- Removable bin of a robot vacuum: air and dirt enter below, and air leaves through a filter at the rear.
- Datum: box centre in plan, heights above the floor, front toward -y, mm.
- It drops into a well 124 x 58.4, whose -x front corner is cut by 17.5. Ribs in the well carry the box at height 12.4 and stand 0.2 off its sides. Its top must end at 55.4.
- Below: a seal at height 12.4 round a port 70 x 5.5 at y = -10.
- Rear: a sprung seal round a port 38 x 20, centre at height 29.9, which leans back by 1°.
- Filter frame 58 x 38 x 10, slid in from above against the rear wall. Ears 1 thick, 81 across, with 3 mm nubs at x = ±38.
- A flap 75 x 10 covers the inlet inside. It hangs on two eyes with 3 mm holes at (±22, -21.2).
- A snap-on cover closes the top.
- Holds at least 150 mL; the user should see the filling.
- 200,000 a year.

The user wants to see the dirt, so the box is clear ABS from a polished tool. It is 116 x 56 mm at the top with 1.5 mm walls. One front corner is cut by 14 mm, so it enters the well one way only. All sides taper by 1°: the box leaves the mould, seats without jamming and meets the leaning rear seal squarely.

The inlet rises inside as a chimney to height 32, so dirt lands beside it and does not run back out. Two hollow pedestals of the same height carry pegs, staked over the flap's eyes. About 190 mL of room is left, though dirt that settles level reaches the flap much earlier, at about 80 mL. The box thus holds the 150 mL with 40 mL to spare. That much level dirt lies 14 mm deep on the flap. Even as sand of 1.5 g/mL it presses with only about 210 Pa. It lies on the whole flap, 750 mm2, while the air lifts only over the port, 350 mm2, so this takes about 450 Pa, and bending the flap takes 30 Pa more; the fan pulls with 600 Pa while no air flows, so the flap still opens. Sand that wedges beside the flap can use up the 120 Pa left; house dust is far lighter. But by then the dirt also covers nearly all of the filter and the suction fades, so the user, who sees the filling, does well to empty the box earlier.

Guides at the rear take the filter frame, with a gap next to the wall for its ears. Small holes catch the nubs. These holes and the outlet lie in the rear wall, and one slide forms them all. Outside, a lug on one end takes the cover's latch, and a wider one on the other end its pivot.

The part in build123d (millimetres):

```python
"""Dust box. The pegs of the flap are moulded plain and staked after fitting."""

from math import radians, sqrt, tan
from build123d import *

WALL = 1.8  # shell and lid
THIN = 1.5  # inner housings
DRAFT = 1
RIB_DRAFT = 0.6
PLAY = 0.2  # between mouldings, and in running fits on the diameter
DECK_Z = 57.2
DECK_UNDER = DECK_Z - WALL
PATCH_AT = (21, 55)
GUIDE_AT = (42, 74)
INTAKE_Y = 28
INTAKE_SIZE = (70, 5.5, 2.5)
BOX_Y, BOX_SIZE, BOX_Z = 38, (116, 56, 5, 14), 12.4  # width, depth, radius, cut corner; 200 mL inside
BOX_TOP = DECK_UNDER
CHIMNEY_Z, OUTLET_SIZE = 32, (38, 20, 3)
FLAP_H = 0.5
FLAP_PEG_AT, FLAP_PEG_D, FLAP_PEG_HEAD = (22, -21.2), 3, (4.8, 0.8)  # staked over its eyes
PEDESTAL = (7.5, 9, 3)  # under each peg, against the front wall
LUG_OUT = 1.5
LUG_W = 6
CATCH_Z = 43.5
TOE_W = 12
TOE_Z = 53
FRAME_SIZE = (58, 38, 2)
FRAME_DEPTH = 10
EAR_SIZE = (81, 6, 1.5)
NUB_X = 38
NUB_D = 3
FAN_Z = 29.9


def lean(height, draft=DRAFT):
    return height * tan(radians(draft))


GUIDES_AT, PATCHES_AT, FLAP_PEGS = ([(x, y), (-x, y)] for x, y in (GUIDE_AT, PATCH_AT, FLAP_PEG_AT))
CHIMNEY_AT = (0, INTAKE_Y - BOX_Y)
PEDESTALS_AT = [(x, y - 1) for x, y in FLAP_PEGS]


def rounded(size, *places, grow=0):
    """Rectangles (width, depth, corner radius), grown all round."""
    with BuildSketch() as outline:
        with Locations(*places or [(0, 0)]):
            RectangleRounded(size[0] + 2 * grow, size[1] + 2 * grow, max(size[2] + grow, 0.3))
    return outline.sketch


def keyed(size, at=(0, 0), grow=0):
    """A rounded rectangle with one front corner cut, so that the dust box goes into its well one way only."""
    w, d, corner = size[0] / 2 + grow, size[1] / 2 + grow, size[3] + grow * (2 - sqrt(2))
    with BuildSketch() as outline:
        with Locations(at):
            Polygon((-w, corner - d), (corner - w, -d), (w, -d), (w, d), (-w, d), align=None)
        fillet(outline.vertices(), size[2] + grow)
    return outline.sketch


def discs(d, *places):
    with BuildSketch() as outline:
        with Locations(*places or [(0, 0)]):
            Circle(d / 2)
    return outline.sketch


def drafted(outline, z0, z1, draft=RIB_DRAFT, mode=Mode.ADD):
    """Extrudes an outline from z0 to z1; it narrows on the way by the draft."""
    body = extrude(outline, abs(z1 - z0), taper=draft, mode=Mode.PRIVATE)
    add((body if z1 > z0 else body.mirror(Plane.XY)).moved(Pos(0, 0, z0)), mode=mode)


def cut(outline, z0, z1, draft=RIB_DRAFT):
    drafted(outline, z0, z1, draft, Mode.SUBTRACT)


def pegs(d, head, z0, z1, places, staked):
    """Pegs through a piece that lies from z0 to z1; they are moulded plain and staked after fitting."""
    head_d, head_h = head[0], head[1] if z1 > z0 else -head[1]
    drafted(discs(d, *places), z0, z1 + (0 if staked else head_h * (head_d / d) ** 2))
    if staked:
        drafted(discs(head_d, *places), z1, z1 + head_h, 5)


def box_body(grow=0, floor=0):
    """The dust box's outer body, grown sideways and with its bottom raised."""
    with BuildPart() as body:
        drafted(keyed(BOX_SIZE, grow=grow), BOX_TOP, BOX_Z + floor, DRAFT)
    return body.part


def rear_windows(reach=4):
    """Through the dust box's rear wall: the outlet, and two small ones for the filter frame's nubs, which its ears cover."""
    through, low = -THIN - lean(BOX_TOP - FAN_Z + OUTLET_SIZE[1]), FAN_Z - BOX_Z - THIN - FRAME_SIZE[1] / 2
    with BuildPart() as windows:
        drafted(rounded(OUTLET_SIZE, grow=lean(reach)), reach, through, DRAFT)
        drafted(discs(NUB_D + PLAY + 2 * lean(reach), (NUB_X, low), (-NUB_X, low)), reach, through, DRAFT)
    return windows.part.moved(Pos(0, BOX_SIZE[1] / 2, FAN_Z) * Rot(-90, 0, 0))


def chimney_bore():
    """The riser, and the hollows of the two pedestals for the flap."""
    with BuildPart() as flue:
        drafted(rounded(INTAKE_SIZE, CHIMNEY_AT), BOX_Z, CHIMNEY_Z)
        drafted(rounded(PEDESTAL, *PEDESTALS_AT, grow=-THIN), BOX_Z, CHIMNEY_Z - THIN)
    return flue.part


staked = True

floor, rear, guide_top = BOX_Z + THIN, BOX_SIZE[1] / 2 - THIN, BOX_Z + FRAME_SIZE[1]
side, front = FRAME_SIZE[0] / 2 + 1.1, rear - FRAME_DEPTH - 1.75
with BuildPart() as guides:  # for the filter frame, whose ears pass only next to the wall
    drafted(rounded((1.9, rear - front + 1.2, 0.3), (side, (rear + front) / 2), (-side, (rear + front) / 2)), floor, guide_top)
    drafted(rounded((4.4, 1.9, 0.3), (side - 1.25, front), (1.25 - side, front)), floor, guide_top)
    cut(rounded((EAR_SIZE[0], 4.4, 0.3), (0, rear)), guide_top, floor + (FRAME_SIZE[1] - EAR_SIZE[1]) / 2 - 1)
with BuildPart() as box:
    add(box_body())
    drafted(rounded((2 * LUG_OUT, LUG_W, 0.3), (BOX_SIZE[0] / 2, 0)), BOX_TOP, CATCH_Z)
    drafted(rounded((2 * LUG_OUT, TOE_W, 0.3), (-BOX_SIZE[0] / 2, 0)), BOX_TOP, TOE_Z)
    add(box_body(-THIN, THIN), mode=Mode.SUBTRACT)
    drafted(rounded(INTAKE_SIZE, CHIMNEY_AT, grow=THIN), floor, CHIMNEY_Z)
    drafted(rounded(PEDESTAL, *PEDESTALS_AT), floor, CHIMNEY_Z)
    add(chimney_bore(), mode=Mode.SUBTRACT)
    pegs(FLAP_PEG_D, FLAP_PEG_HEAD, CHIMNEY_Z, CHIMNEY_Z + FLAP_H, FLAP_PEGS, staked)
    add(guides.part)
    add(rear_windows(), mode=Mode.SUBTRACT)

result = box.part
```
